Design the piece that carries a suction gripper and lets its tilt be trimmed by ±5° and then clamped. The datum is the axis of a level M12 bolt, class 10.9.

The bolt squeezes the piece between two steel spacers, 44 mm in diameter, whose faces stand 46 mm apart. Behind the axis, 29 mm away, is a flat upright face 96 mm high. The piece should run against it at both ends of the trim, so that a slipping clamp can't let the gripper drop further.

In front, 67 mm from the axis, the gripper's plate bolts on: four M6 screws on a 40 mm circle, at 45° to the level, and two 8 mm dowels, 14 mm to the left and right of centre, which stand 17 mm out of the plate. Carton and gripper turn the piece about the bolt with 90 N m. One to a machine, 20 a year.

Friction at the spacers has to hold 90 N m. With about 55 kN in the bolt, a friction of 0.15 and a mean radius near 15.6 mm, two faces hold 0.15 x 55,000 x 0.0156 x 2 = 257 N m.

The piece is a plain bar of 6061 aluminium, 46 mm wide to fill the gap. It is also 46 mm high, so the whole 44 mm spacer bears on it.

The heel acts as the stop. At 5° a corner 23 mm above or below the middle moves back by 2 mm, so the heel ends 27.1 mm behind the axis. Its upper or lower edge then meets the face at 29 mm, at the same angle both ways.

The bolt has a close 12 mm bore. The nose takes the M6 threads, 20 mm deep, and 8.05 mm dowel holes into which the pins slide, so the gripper comes off easily. It is milled lying on its side, then tapped and reamed from the nose.

CAD program (build123d, mm):

```python
"""Tilt tongue."""

import math
from build123d import *

TILT_TRIM = 5
PITCH = {3: 0.5, 4: 0.7, 5: 0.8, 6: 1, 8: 1.25, 10: 1.5, 12: 1.75, 16: 2, 20: 2.5}
DOWEL_D = 8
DOWEL_PRESS = 7.98
DOWEL_SLIP = 8.05
LEAD_IN = 0.5
DOWEL_PROUD = 17
YOKE_X = (40, 64)
TILT_X = 93
TILT_BOLT_D = 12
TONGUE_W = 46
TOOL_X = 160
TOOL_PCD = 40
TOOL_DOWELS = [(14, 0), (-14, 0)]
TONGUE_HEEL = (TILT_X - YOKE_X[1] - TONGUE_W / 2 * math.sin(math.radians(TILT_TRIM))) / math.cos(math.radians(TILT_TRIM))
DOWN = (Align.CENTER, Align.CENTER, Align.MAX)
ONE = [(0, 0)]


def polar(radius, angle, centre=(0, 0)):
    return centre[0] + radius * math.cos(math.radians(angle)), centre[1] + radius * math.sin(math.radians(angle))


def circle_of(pcd, count, start=0, centres=ONE):
    return [polar(pcd / 2, start + 360 * k / count, centre) for centre in centres for k in range(count)]


TOOL_SCREWS = circle_of(TOOL_PCD, 4, 45)


def side(y, z=0):
    """The face at y that looks away from the middle, with its x along the piece's x."""
    return Plane((0, y, z), x_dir=(1, 0, 0), z_dir=(0, math.copysign(1, y), 0))


def end(x, way=1, z=0):
    return Plane((x, 0, z), x_dir=(0, 1, 0), z_dir=(way, 0, 0))


def core_drill(d, pitch):
    return round(math.floor((d - pitch) * 10 + 0.5) / 10, 1)


def hole(face, spots, d, depth):
    with Locations(*[face.location * Pos(*spot) for spot in spots]):
        Cylinder(d / 2, depth, align=DOWN, mode=Mode.SUBTRACT)


def sink(face, spots, d, top):
    """A 90 degree countersink from diameter top down to d."""
    with Locations(*[face.location * Pos(*spot) for spot in spots]):
        Cone(d / 2, top / 2, (top - d) / 2, align=DOWN, mode=Mode.SUBTRACT)


def seat(face, spots, d, depth):
    """A fitted bore with its lead-in."""
    hole(face, spots, d, depth)
    sink(face, spots, d, d + 2 * LEAD_IN)


def dowel_hole(face, spots, depth, d=DOWEL_PRESS):
    seat(face, spots, d, depth)
    hole(face, spots, DOWEL_D - 0.2, depth + 1)


def tapped(face, spots, thread, depth):
    """A blind thread, drilled two pitches deeper."""
    d, pitch = thread if isinstance(thread, tuple) else (thread, PITCH[thread])
    hole(face, spots, d, depth)
    hole(face, spots, core_drill(d, pitch), depth + 2 * pitch)


nose = TOOL_X - TILT_X
with BuildPart() as tongue:
    with Locations((-TONGUE_HEEL, 0, 0)):
        Box(TONGUE_HEEL + nose, TONGUE_W, TONGUE_W, align=(Align.MIN, Align.CENTER, Align.CENTER))
    seat(side(-TONGUE_W / 2), ONE, TILT_BOLT_D, TONGUE_W)
    tapped(end(nose), TOOL_SCREWS, 6, 20)
    dowel_hole(end(nose), TOOL_DOWELS, DOWEL_PROUD + 1, DOWEL_SLIP)

result = tongue.part
```
